- Holds a small gearmotor in line with a rotary vacuum feedthrough that spins a sample.
- Datum: the common axis.
- Feedthrough side: two spacers, 6 mm across and 30 mm long, at ±17 mm on one line, with M3 screws through them.
- Motor side: body 25 mm across, pilot 7 mm across and 2.5 mm high, two M3 threads 5 mm deep at ±8.5 mm on the line square to the first.
- A shaft coupling turns between the spacers.
- Load: 0.2 Nm of motor torque and 95 g of motor, hanging down.
- Dry cabinet air. 100 a year.

Two hole patterns and a pilot are all this part joins, so it is a flat plate: 28 × 44 mm of 6061, laser-cut with every hole and tumbled to take off the burr.

It is 2.5 mm thick, as deep as the motor's pilot is high, so the pilot is guided over its whole length and doesn't stand out toward the coupling. An M3 × 6 screw then has 3.5 mm of thread in the motor and doesn't bottom.

The pilot's hole is 7.2 mm, which leaves 0.1 mm all round. The other four holes clear M3. Torque loads each spacer with only 0.2 / 0.034 = 6 N. The long screws' heads lie beside the motor with 1.7 mm to spare.

The model, in build123d:

```python
"""Spinner motor plate."""

from math import acos, sin, tan
from build123d import *

X, Y, Z = Vector(1, 0, 0), Vector(0, 1, 0), Vector(0, 0, 1)
HIGH = (Align.CENTER, Align.CENTER, Align.MAX)
CLEAR = {2: 2.4, 2.5: 2.9, 3: 3.4, 4: 4.5, 5: 5.5, 6: 6.6}
SIDES = (-1, 1)


def at(origin, up=Z, x=None):
    """A place whose z points along up."""
    up = Vector(up)
    return Location(Plane(origin=origin, z_dir=up, x_dir=x or (Y if abs(up.normalized().X) > 0.9 else X - up * (up.X / up.length ** 2))))


def on_z(points, z):
    return [(x, y, z) for x, y in points]


def closed(runs):
    """The face within a loop of points and three-point arcs."""
    edges = []
    for run, after in zip(runs, runs[1:] + runs[:1]):
        if len(run) == 3:
            edges.append(Edge.make_three_point_arc(*run))
        if (after[0] - run[-1]).length > 1e-6:
            edges.append(Edge.make_line(run[-1], after[0]))
    face = Face(Wire(edges))
    return face if face.normal_at().Z > 0 else -face


def outline(*corners):
    """A polygon through (x, y) or (x, y, corner radius)."""
    points, runs = [Vector(*c[:2]) for c in corners], []
    for k, (corner, p) in enumerate(zip(corners, points)):
        if len(corner) < 3 or not corner[2]:
            runs.append([p])
            continue
        a, b = (points[k - 1] - p).normalized(), (points[(k + 1) % len(points)] - p).normalized()
        half, r = acos(a.dot(b)) / 2, corner[2]
        runs.append([p + a * (r / tan(half)), p + (a + b).normalized() * (r / sin(half) - r), p + b * (r / tan(half))])
    return closed(runs)


def panel(x0, x1, y0, y1, r=0):
    return outline((x0, y0, r), (x1, y0, r), (x1, y1, r), (x0, y1, r))


def along_z(sketch, z0, z1, mode=Mode.ADD):
    extrude(Plane.XY.offset(z0) * sketch, amount=z1 - z0, dir=Z, mode=mode)


def drill(points, out, d, depth):
    """Holes into the face that looks along out."""
    with Locations(*[at(p, out) for p in points]):
        Cylinder(d / 2, depth, align=HIGH, mode=Mode.SUBTRACT)


SPIN_PLATE_T, SPIN_SPACERS, SPIN_MOTOR_SCREWS = 2.5, [(0, s * 17) for s in SIDES], [(s * 8.5, 0) for s in SIDES]

with BuildPart() as plate:
    along_z(panel(-14, 14, -22, 22, 6), 0, SPIN_PLATE_T)
    drill([(0, 0, 0)], -Z, 7.2, SPIN_PLATE_T)
    drill(on_z(SPIN_SPACERS + SPIN_MOTOR_SCREWS, 0), -Z, CLEAR[3], SPIN_PLATE_T)

result = plate.part
```
